- In a circuit breaker's closing linkage, a cam pushes a roller down, and a pair of these links passes the push to a lever on the main shaft.
- Each link joins two heat-treated 12 mm pins, 124 mm apart: the roller's pin and the lever's pin. It swings on both.
- It lies beside the roller, with 6 mm between the roller's side and the next link outward.
- Load, with the breaker closed: the shaft holds 365 N·m, and the links push 47 mm from its axis. 365 / 0.047 = 7.8 kN, so 3.9 kN of compression in each.
- The load comes on within about 50 ms at every closing and stays while the breaker is closed.
- Greased, inside a steel housing, indoors.
- 300 a year.

Two pins in line and a pure push call for a straight, flat link. It is laser-cut from 5 mm C45, which leaves 0.5 mm of play on each side in the 6 mm gap. Both eyes are then reamed to 12 mm, because the cut edge is too rough for a pin to swing in. Zinc plating keeps off rust.

The link is 24 mm wide along its whole length, so each eye has 6 mm of steel round its pin. The pin presses on 12 x 5 mm, and 3.9 kN gives 65 N/mm².

A thin link in compression could buckle sideways. With a width of 24 and a thickness of 5 mm, this one would do so at π² x 210 000 x 250 / 124² = 34 kN, more than eight times its load. At 3 mm thick that would fall to 7.3 kN, less than twice the load.

The model, in build123d:

```python
"""Main link."""

import math
from build123d import *

def polar(centre, radius, angle):
    return (centre[0] + radius * math.cos(math.radians(angle)), centre[1] + radius * math.sin(math.radians(angle)))


def bearing(a, b):
    return math.degrees(math.atan2(b[1] - a[1], b[0] - a[0]))


def swung(point, centre, angle):
    return polar(centre, math.dist(point[:2], centre), bearing(centre, point) + angle)


PIN_D = 12
LINK_T = 5
MAIN_LINK = 124
CUT = Mode.SUBTRACT


class Datum:
    """A piece's own origin in the machine. Its methods add features to the open BuildPart from the machine's sizes.
    A feature runs along an axis over a span; its sketch is in (y, z) for x, in (x, z) for y and in (x, y) for z."""

    def __init__(self, x=0, y=0, z=0):
        self.origin = Vector(x, y, z)

    def push(self, axis, span, sketch, mode=Mode.ADD):
        low, high = sorted(span)
        plane = {"x": Plane.YZ.offset(low), "y": Plane.XZ.offset(-high), "z": Plane.XY.offset(low)}[axis]
        plane = Plane(plane.origin - self.origin, plane.x_dir, plane.z_dir)
        extrude(plane * sketch, high - low, dir=plane.z_dir, mode=mode)

    def pad(self, axis, span, corners, mode=Mode.ADD):
        self.push(axis, span, outline(corners), mode)

    def block(self, x, y, z, mode=Mode.ADD):
        self.pad("z", z, rect(x, y), mode)

    def rounds(self, axis, span, centres, d, mode=Mode.ADD):
        with BuildSketch() as circles:
            with Locations(*centres):
                Circle(d / 2)
        self.push(axis, span, circles.sketch, mode)

    def holes(self, axis, span, centres, d):
        self.rounds(axis, span, centres, d, CUT)

    def arms(self, axis, span, *chains, mode=Mode.ADD):
        """A lever or slot: each chain is a row of circles (u, v, radius), joined by their tangents."""
        with BuildSketch() as lever:
            for chain in chains:
                for a, b in zip(chain, chain[1:]):
                    way, flare = bearing(a, b), math.degrees(math.acos((a[2] - b[2]) / math.dist(a[:2], b[:2])))
                    with BuildLine():
                        ThreePointArc(*[polar(a, a[2], way + k) for k in (flare, 180, -flare)])
                        Line(polar(a, a[2], way - flare), polar(b, b[2], way - flare))
                        ThreePointArc(*[polar(b, b[2], way + k) for k in (-flare, 0, flare)])
                        Line(polar(b, b[2], way + flare), polar(a, a[2], way + flare))
                    make_face()
        self.push(axis, span, lever.sketch, mode)

    def fold(self, axis, span, path, t, radius=None):
        """Bent sheet or bar: the metal lies to the left of the path; the inside radius is one thickness."""
        ways = [bearing(a, b) for a, b in zip(path, path[1:])]
        right, left, inside = [], [], radius or t
        for point, before, after in zip(path, ways[:1] + ways, ways + ways[-1:]):
            turn = (after - before + 180) % 360 - 180
            radii = (0, 0) if turn == 0 else (inside + t, inside) if turn > 0 else (inside, inside + t)
            right.append((*point, radii[0]))
            left.append((*polar(point, t / math.cos(math.radians(turn / 2)), before + turn / 2 + 90), radii[1]))
        self.pad(axis, span, right + left[::-1])

    def arc_slot(self, span, centre, start, sweep, width):
        """A slot along x in which a fixed pin at start ends a lever's swing about centre."""
        with BuildSketch() as slot:
            SlotArc(Edge.make_three_point_arc(*[swung(start, centre, sweep * k / 2) for k in range(3)]), width)
        self.push("x", span, slot.sketch, CUT)

    def blend(self, part, radius):
        """Rounds the inside corners of a plate that lies square to x."""
        def inside(edge):
            return sum(part.is_inside(edge.center() + Vector(0, *polar((0, 0), 0.05, a))) for a in range(5, 360, 10)) > 19

        fillet([edge for edge in part.edges().filter_by(Axis.X) if inside(edge)], radius)

    def cross_hole(self, x, centre, angle, d, length):
        """A hole square to x through a point (y, z), at an angle from +y toward +z."""
        with Locations(Location(Vector(x, *centre) - self.origin, (angle - 90, 0, 0))):
            Cylinder(d / 2, length, mode=CUT)


def outline(corners):
    """A polygon; a third number on a corner is its radius."""
    points = [c[:2] for c in corners]
    if sum(a[0] * b[1] - a[1] * b[0] for a, b in zip(points, points[1:] + points[:1])) < 0:
        points.reverse()
    with BuildSketch() as shape:
        Polygon(*points, align=None)
        for radius in sorted({c[2] for c in corners if len(c) > 2 and c[2]}):
            spots = [c[:2] for c in corners if len(c) > 2 and c[2] == radius]
            fillet([v for v in shape.vertices() if any(math.dist((v.X, v.Y), s) < 1e-4 for s in spots)], radius)
    return shape.sketch


def rect(u, v, radius=0):
    return [(u[0], v[0], radius), (u[1], v[0], radius), (u[1], v[1], radius), (u[0], v[1], radius)]


OWN = Datum()
length = MAIN_LINK

with BuildPart() as piece:
    OWN.arms("x", (0, LINK_T), [(0, 0, PIN_D), (length, 0, PIN_D)])
    OWN.holes("x", (0, LINK_T), [(0, 0), (length, 0)], PIN_D)

result = piece.part
```
